Inside an awning's roller tube, this part passes the turning of a tubular motor's shaft to the tube.

Requirements:
- Torque up to 50 Nm, both ways, at about 14 rpm.
- Tube: 73 mm bore, with one rib along its inside. The rib is 12.4 mm wide and ends in a round nose of 6.2 mm radius, centred 32.3 mm from the axis. The part must slide along the tube.
- Shaft: a hexagon 20 mm across flats. Datum is the hexagon's outer end. Beyond it the shaft is 16 mm in diameter, and a groove for a 1.3 mm retaining clip starts 3 mm out. The clip keeps the part on the shaft.
- The motor's face is 34 mm behind the datum.
- Heat from sun on a closed box; some damp.
- 2,000 a year.

A hexagon inside, a notched circle outside and 2,000 a year suit a moulding, here in PA6-GF30. It needs no machining.

The body is 36 mm long, which uses nearly all the room before the motor. At its clip end it is 72.3 mm across, 0.35 mm clear of the tube all round, and its notch is 12.6 mm wide, 0.1 mm clear of the rib on each side. 50 Nm at a 34 mm radius is about 1.5 kN. On the notch's flat side, about 3 mm high by 36 mm long, that averages 14 MPa.

The notch and the hexagon drive, so they have no draft. The 1 degree of the other walls would open them by about 0.6 mm a side, so if the plastic gave 0.1 mm, only some 6 mm of each would bear, at the clip end. The notch would then see about 80 MPa and the hexagon's corners about 125 MPa, too much for warm, damp PA6-GF30. A quarter of the draft would only halve these pressures, as the plastic gives less under less load. Without draft, both bear along their whole length, at about 14 MPa in the notch and 23 MPa at the hexagon's corners. Like the teeth of moulded gears, they need steel polished lengthwise, with ejectors at the hub and the notch.

A 2.8 mm floor lies between the hexagon's end and the clip, with a 16.4 mm hole for the shaft. That leaves the clip 0.2 mm of play. A 3 mm floor would leave none: moulded 0.1 mm too thick, it would cover the edge of the clip's groove and keep the clip out. From the other end the body is cored out, leaving 3 mm walls, a hub round the hexagon and six 2 mm spokes, so that no thick lump sinks as it cools. All other walls have 1 degree of draft. The hexagon is 20.1 mm across from floor to mouth.

CAD program (CadQuery, mm):

```python
"""Drive disc. z = 0 is the clip end's face, 3 mm beyond the brief's datum; z runs toward the motor."""

from math import cos, radians, tan
import cadquery as cq

roller_d = 78
roller_wall = 2.5
channel_r = 32.3
rib_w = 12.4
plug_length = 36
plug_wall = 3
plug_draft = 1
motor_hex = 20
hex_floor = 2.8  # the clip's groove starts 3 mm from the hexagon's end

pocket_depth = plug_length - plug_wall
pocket_draft = pocket_depth * tan(radians(plug_draft))


def make_plug(hub_d, flanged=True):
    """A ribbed plug for the roller tube, notched over the tube's rib. The drive disc has no flange."""
    r = roller_d / 2 - roller_wall - 0.35
    notch_w = rib_w + 0.2
    plug = cq.Workplane("XY").circle(r).extrude(plug_length, taper=plug_draft)

    # The notch drives the rib, so it has no draft
    notch = cq.Workplane("XY").center(channel_r + 10, 0).slot2D(20 + notch_w, notch_w).extrude(plug_length)
    plug = plug.cut(notch)

    # The pockets, drawn at their floor: they widen towards the top
    floor = cq.Workplane("XY", origin=(0, 0, plug_wall))
    pockets = floor.circle(r - plug_wall - pocket_draft).extrude(pocket_depth, taper=-plug_draft)
    hub = floor.circle(hub_d / 2 + pocket_draft).extrude(pocket_depth, taper=plug_draft)
    notch_wall_w = notch_w + 2 * (plug_wall + pocket_draft)
    notch_wall = (
        floor.center(channel_r + 10, 0)
        .slot2D(20 + notch_wall_w, notch_wall_w)
        .extrude(pocket_depth, taper=plug_draft)
    )
    pockets = pockets.cut(hub).cut(notch_wall)
    rib = floor.rect(roller_d, 2 + 2 * pocket_draft).extrude(pocket_depth, taper=plug_draft)
    for angle in (0, 120, 240):
        pockets = pockets.cut(rib.rotate((0, 0, 0), (0, 0, 1), angle))
    plug = plug.cut(pockets)

    if flanged:
        flange = cq.Solid.makeCone(roller_d / 2 - 0.2, roller_d / 2 - 0.3, plug_wall)
        plug = plug.union(cq.Workplane(obj=flange))
    return plug


result = (
    make_plug(motor_hex + 8.5, flanged=False)
    .copyWorkplane(cq.Workplane("XY", origin=(0, 0, plug_length)))
    .polygon(6, (motor_hex + 0.1) / cos(radians(30)))
    .cutBlind(hex_floor - plug_length)  # no draft, so that the shaft bears along the whole hexagon
    .faces("<Z")
    .workplane(origin=(0, 0, 0))
    .hole(2 * 8.2)
)
```
